We need the tube that carries a spray nozzle below a drone's motor pod. Measure everything down from its top end.

The top sits against a step in a socket of 16.1 mm bore and 51 mm depth. The socket has a clearance hole for an M3 screw 45 mm down, which has to keep the tube from turning. The nozzle has an M12 x 1 male thread, 14 mm long, and its shoulder must end up 123 mm down. A push-in hose fitting, 10 mm across and 18 mm high, stands on top of the nozzle inside the tube, and a 6 mm hose comes down to it.

If that fitting leaks, the liquid must not climb into the pod's electronics. The crop may push the nozzle's tip, 58 mm below the shoulder, with 20 N. Make 1,600 a year.

A 16 mm tube with an 11 mm bore suits both ends. It fits the socket, and 11 mm is already the tapping size for M12 x 1, so the lower end is threaded 16 mm deep without boring. The hose fitting passes with 0.5 mm all round.

The tube is sawn to 123 mm from 6061-T6, then drilled, tapped and anodised. An M3 thread through one wall, 45 mm down, takes the key screw.

Opposite it, 19 mm above the lower end, is a 3.4 mm weep hole. It lies just above the nozzle's thread, so leaked liquid runs out there instead of filling the tube.

At the socket's mouth the push makes 20 N x 130 mm = 2.6 N m, or about 8 MPa. The 2.5 mm wall is there for the threads.

The part in build123d (millimetres):

```python
"""Nozzle stem. Its top end is at z = -27, and the brief's depths run down from there."""

from build123d import *

UP, DOWN = (Align.CENTER, Align.CENTER, Align.MIN), (Align.CENTER, Align.CENTER, Align.MAX)


def aim(at, way):
    """A place whose z axis points that way."""
    return Plane(Vector(at), z_dir=Vector(way)).location


def along_x(*at):
    return aim(at, (1, 0, 0))


def bored(places, d, depth):
    with Locations(*places):
        Cylinder(d / 2, depth, align=DOWN, mode=Mode.SUBTRACT)


def from_below(points, z):
    return [Pos(x, y, z) * Rot(180, 0, 0) for x, y in points]


STEM_D = 16
STEM_BORE = 11
STEM_TOP = -27
STEM_LOW = -150
STEM_THREAD = 16
STEM_KEY_Z = -72
WEEP_D, WEEP_Z = 3.4, STEM_LOW + STEM_THREAD + 3  # a leak runs out here and not up into the pod

with BuildPart() as stem:
    with Locations((0, 0, STEM_LOW)):
        Cylinder(STEM_D / 2, STEM_TOP - STEM_LOW, align=UP)
    bored([Pos(0, 0, STEM_TOP)], STEM_BORE, STEM_TOP - STEM_LOW)
    bored(from_below([(0, 0)], STEM_LOW), STEM_BORE + 1, STEM_THREAD)
    bored([along_x(STEM_D / 2, 0, STEM_KEY_Z)], 3, STEM_D / 2)
    bored([along_x(0, 0, WEEP_Z)], WEEP_D, STEM_D / 2)

result = stem.part
```
